Three hand controls sit side by side on a flat at the stern of a small electric aircraft, where the skin is only 0.8 mm ABS, and this part backs the skin from inside so that a slapped stop button or a pulled plug doesn't crack it. From the middle of the flat, the threaded bodies are M12 at −65 mm, M16 at 0 and M24 at +65 mm, with nuts 16, 20 and 28 mm across flats and 10 mm of thread behind the skin's outer face. The flat is good for 220 × 90 mm; make two a year.

The nuts must bear on something stiffer than thin ABS, and the push of a palm must spread over a wide area. A plate of 200 × 50 × 1.5 mm aluminium, bonded to the skin, does both. It leaves almost 9 mm above and below the largest nut, even across its corners.

The thickness suits the threads: skin, glue and plate take about 2.5 mm of the 10 mm, which leaves plenty for a nut.

The holes are 12.5, 16.2 and 24.5 mm, so the bodies drop in with a little play. The corners are rounded to 10 mm, so no sharp point presses into the skin. Everything is a flat outline, so it is laser-cut from sheet with no second operation.

The part in CadQuery (millimetres):

```python
"""Stern plate."""

import cadquery as cq

STERN_PLATE, STERN_PITCH, LINK_D, SWITCH_D = (200, 50, 1.5), 65, 24, 12
STOP_D = 16
STERN_HOLES = [(-STERN_PITCH, SWITCH_D + 0.5), (0, STOP_D + 0.2), (STERN_PITCH, LINK_D + 0.5)]

plate = cq.Workplane("XY").box(*STERN_PLATE, centered=(True, True, False)).edges("|Z").fillet(10)
for x, size in STERN_HOLES:
    plate = plate.cut(cq.Workplane("XY").center(x, 0).circle(size / 2).extrude(STERN_PLATE[2]))

result = plate
```
